This part closes the top of a welded robot stand and gives the robot's iron foot a true seat. The foot is 300 mm square; from its centre, four M16 bolts stand at (±130, ±130) mm and reach 17 mm below the seat, and two 10 mm locating pins at (132, 90) and (−132, −90) mm reach 15 mm below it. Underneath stands a square steel tube, 241.3 mm wide with a 7.94 mm wall. The robot tips the seat with up to 2.2 kN m, and a replacement robot must return to the same place. Make 300 a year.

A robot foot bolted to a warped plate would be strained, and welding to the tube will warp this one. It is therefore plasma-cut from 19.05 mm S235, welded, and only then ground to 18.6 mm, reamed and tapped.

That thickness gives each M16 bolt its full 17 mm of thread, about one diameter. The load is modest: two bolts share 2200 / (2 × 0.28) = 3.9 kN each.

All six holes go right through. They lie outside the tube, so taps and reamers run out freely and a pin can be driven back from below. The plate is 296 mm square, 2 mm inside the foot on every side, with corners of 18 mm radius.

The part in CadQuery (millimetres):

```python
"""Top plate. Its underside lies on z = 0 and the robot's seat at z = 18.6; x and y run from the foot's centre."""

import cadquery as cq


def grid(xs, ys):
    return tuple((x, y) for x in xs for y in ys)


FOOT_DOWEL = (10, 30)
TOP_PLATE_W, TOP_PLATE_T, TOP_PLATE_R = 296, 18.6, 18
FOOT_HOLES = grid((-130, 130), (-130, 130))
FOOT_PINS = ((132, 90), (-132, -90))

plate = (
    cq.Workplane("XY")
    .box(TOP_PLATE_W, TOP_PLATE_W, TOP_PLATE_T, centered=(True, True, False))
    .edges("|Z")
    .fillet(TOP_PLATE_R)
)

# dowels
plate = plate.faces(">Z").workplane(origin=(0, 0, TOP_PLATE_T)).pushPoints(FOOT_PINS).hole(FOOT_DOWEL[0])

# foot bolts
plate = plate.faces(">Z").workplane(origin=(0, 0, TOP_PLATE_T)).pushPoints(FOOT_HOLES).hole(16)

result = plate
```
